We need an upright that holds one end of a pivot on an aluminium base, for the levers and suspension of an indoor lifting robot. Each robot has ten, so 5,000 a year.

Take the pivot's axis as datum. The base's milled face lies 45 mm below it. A slot 20 mm wide and 6 deep crosses that face, parallel to the axis and straight below it. M10 threads lie 36 mm to either side, and the face is 100 mm long. The upright carries a flanged bush of 28 mm outside diameter and 21.5 mm length, of which the flange is 1.5.

The worst load is 18 kN, when the lift runs onto its stop: 13 kN down and 12 kN along the base, square to the axis. The fitter must be able to shift the upright slightly along the axis to set the side play.

A flat plate does this job: 20 mm S355, the length of the bush without its flange. It is laser-cut, then bored, and its base and tenon are milled.

The eye has a 24 mm radius, which leaves 10 mm round the bush. Its 48 mm wide stem widens to a foot 92 mm long and 14 high for the two M10 screws. The sideways force tips the seat with 12 x 45 = 540 N m, but the downward force holds it with 13 x 46 = 598, so the screws are not pulled.

A tenon of 19.88 mm takes the shear in the slot. If it took all 12 kN, it would press on the aluminium with 12,000/(20 x 4.5) = 133 MPa; the screws' friction lowers that. Along the slot the seat slides freely, and the 11 mm holes give half a millimetre each way to set the play.

The part in CadQuery (millimetres):

```python
"""Bearing seat."""

import cadquery as cq

SIDES = (-1, 1)
SEAT_LEVEL = 50
PLATE = 20
LEAD_IN = 0.5
BUSH = 28
PIVOT_Z = 95
SEAT_HEIGHT, SEAT_BASE, SEAT_FOOT, SEAT_EYE, SEAT_SCREW = PIVOT_Z - SEAT_LEVEL, 92, 14, 24, 36
TENON = 19.88
TENON_DEPTH = 5.5
FREE = {3: 3.4, 4: 4.5, 5: 5.5, 6: 6.6, 8: 9, 10: 11}


def seat_outline():
    half, tip = TENON / 2, -SEAT_HEIGHT - TENON_DEPTH
    foot = SEAT_FOOT - SEAT_HEIGHT
    flank = [
        (half - 1, tip),
        (half, tip + 1),
        (half, -SEAT_HEIGHT),
        (SEAT_BASE / 2, -SEAT_HEIGHT),
        (SEAT_BASE / 2, foot),
        (SEAT_EYE, foot),
        (SEAT_EYE, 0),
    ]
    return (
        cq.Workplane("XY")
        .polyline(flank)
        .threePointArc((0, SEAT_EYE), (-SEAT_EYE, 0))
        .polyline([(-x, y) for x, y in flank[-2::-1]], includeCurrent=True)
        .close()
    )


part = (
    seat_outline()
    .extrude(PLATE)
    .edges("|Z")
    .filter(lambda e: abs(e.Center().y - (SEAT_FOOT - SEAT_HEIGHT)) < 0.01)
    .fillet(3)
)

# An H7 bore with a lead-in at both ends.
part = (
    part.cut(cq.Workplane("XY").circle(BUSH / 2).extrude(PLATE))
    .edges("%CIRCLE")
    .filter(lambda e: abs(e.radius() - BUSH / 2) < 0.01)
    .chamfer(LEAD_IN)
)

screws = (
    cq.Workplane("XZ", origin=(0, -SEAT_HEIGHT, PLATE / 2))
    .pushPoints([(s * SEAT_SCREW, 0) for s in SIDES])
    .circle(FREE[10] / 2)
    .extrude(-SEAT_FOOT)
)

result = part.cut(screws)
```
